A small indoor robot runs at 3 m/s on two driven wheels, and this is the body of each: it carries a moulded-on polyurethane tyre of 72 mm outside diameter and 14 mm width, and passes on 0.4 N m of peak torque and 30 N of load. It seats on the flat end of a 50 mm motor drum that has a 10 mm spigot standing out 1.7 mm and three M3 threads on a 19 mm circle; from that seat the robot's flank is 7 mm outboard and a fixed wall 9 mm inboard. Fitters change wheels from outside with the robot closed, and 2,000 are needed a year.

The tyre is wider than the space outboard of the seat, so the disc is a cup that reaches back over the motor. A 52 bore clears the 50 drum by 1 all round, and the rim there is 3 thick.

It is turned from 6061 and anodised. Seat, bore and 10 mm pilot are cut in one chucking, and the tyre's mould must centre the disc on that bore and seat, so the tyre runs true to the motor.

- **Web:** 3.5 thick. The outer face is dished 3 deep, so the countersunk heads lie 3 inside the tyre's face.
- **Screws:** three M3 from outside. Peak torque puts 0.4 / 0.0095 = 42 N on them together, which the clamped face carries by friction.
- **Ridge:** 1 high and 4 wide at its crest, round the 58 rim. It keys the tyre against sideways forces, so the bond isn't alone.

The part in FreeCAD (millimetres):

```python
"""Wheel disc."""

import math
import FreeCAD as App
import Part
from FreeCAD import Vector

WHEEL_W = 14
DISC_D, DISH_DS, DISH_DEEP = 58, (53, 31), 3
DISC_BORE, DISC_WEB, KEY_W, KEY_HIGH = 52, 3.5, 4, 1
WHEEL_PCD = 19
PILOT_D, PILOT_DEEP = 10, 2
M3_CLEAR, M3_SINK_D = 3.4, 6.7


def turned(points):
    """A round body about z, from its section in (radius, z)."""
    section = [Vector(x, 0, z) for x, z in points]
    face = Part.Face(Part.makePolygon(section + section[:1]))
    body = face.revolve(Vector(0, 0, 0), Vector(0, 0, 1), 360)
    if body.Volume < 0:
        body.reverse()
    return body


def make_wheel_disc():
    """About z, with its outer face at z = 0."""
    r, seat = DISC_D / 2, -DISH_DEEP - DISC_WEB
    key = [(r, -(WHEEL_W - KEY_W) / 2 + KEY_HIGH), (r + KEY_HIGH, -(WHEEL_W - KEY_W) / 2), (r + KEY_HIGH, -(WHEEL_W + KEY_W) / 2), (r, -(WHEEL_W + KEY_W) / 2 - KEY_HIGH)]
    disc = turned([(0, -DISH_DEEP), (DISH_DS[1] / 2, -DISH_DEEP), (DISH_DS[0] / 2, 0), (r, 0), *key, (r, -WHEEL_W), (DISC_BORE / 2 + 0.5, -WHEEL_W), (DISC_BORE / 2, 0.5 - WHEEL_W),
                   (DISC_BORE / 2, seat), (PILOT_D / 2 + 0.3, seat), (PILOT_D / 2, seat + 0.3), (PILOT_D / 2, seat + PILOT_DEEP), (0, seat + PILOT_DEEP)])
    down = Vector(0, 0, -1)
    sink_deep = (M3_SINK_D - M3_CLEAR) / 2  # 90 degree countersink
    for i in range(3):
        a = math.radians(120 * i)
        p = Vector(WHEEL_PCD / 2 * math.cos(a), WHEEL_PCD / 2 * math.sin(a), -DISH_DEEP)
        disc = disc.cut(Part.makeCylinder(M3_CLEAR / 2, WHEEL_W, p, down))
        disc = disc.cut(Part.makeCone(M3_SINK_D / 2, M3_CLEAR / 2, sink_deep, p, down))
    return disc


result = make_wheel_disc()
Part.show(result)
```
